- Job: let a screw be tightened right across a hollow frame beam of a spraying drone without crushing it.
- The beam is an aluminium box 30 mm wide. Measured from its inner face, the inner wall is 2 mm thick and the outer wall, thickened to 8 mm, begins at 22 mm.
- The part goes in from the inner face, through a hole drilled to suit it, and bears on the thick wall.
- At the inner face it meets either a screw boss 10 mm across or a flat plastic foot.
- Screws: M5, or 4.8 mm tapping screws, through the middle.
- Load: about 4 kN of clamping from an M5.
- Outdoors, with spray and washing water.
- 240,000 a year.

The clamping force has to cross the 22 mm from the thick outer wall to the inner face, so the spacer is a plain tube 22 mm long that ends flush.

It is 9 mm outside, which keeps its whole end on the 10 mm boss. With a 1.2 mm wall the bore is 6.6 mm, so an M5 passes with 0.8 mm to spare all round and needs no careful aiming down a blind beam. The ring's area is 29 mm², and 4 kN gives 136 MPa, about half the yield of 6061-T6.

Aluminium matches the beam, so the wet joint has no extra metal pair. The part is sawn from stock tube and tumbled, which takes off the burrs that would hold it off its seat. There is nothing to machine, and both ends are alike, so it can't go in the wrong way round.

The part in build123d (millimetres):

```python
"""Beam spacer. Keeps a screw from crushing the box section."""

from build123d import *

BEAM_W = 30
OUTER_LAND = (39, 8)
BEAM_SPACER_D, BEAM_SPACER_WALL = 9, 1.2


def outline(points, r=0):
    anticlockwise = sum(a[0] * b[1] - b[0] * a[1] for a, b in zip(points, [*points[1:], points[0]])) > 0
    with BuildSketch() as sketch:
        Polygon(*(points if anticlockwise else points[::-1]), align=None)
        if r:
            fillet(sketch.vertices(), r)
    return sketch.sketch


def pattern(feature, at, mode):
    """Adds or cuts a feature at a place, or at each of a list of places."""
    add([place * feature for place in (at if isinstance(at, list) else [at])], mode=mode)


def turned(profile, at=Pos(), mode=Mode.ADD):
    """Revolves (radius, z) points about the z of a place."""
    with BuildPart() as feature:
        revolve(Plane.XZ * outline(profile), Axis.Z)
    pattern(feature.part, at, mode)


def sleeve(d, bore, z0, z1, at=Pos(), mode=Mode.ADD):
    turned([(bore / 2, z0), (d / 2, z0), (d / 2, z1), (bore / 2, z1)], at, mode)


with BuildPart() as part:
    sleeve(BEAM_SPACER_D, BEAM_SPACER_D - 2 * BEAM_SPACER_WALL, OUTER_LAND[1] - BEAM_W, 0)

result = part.part
```
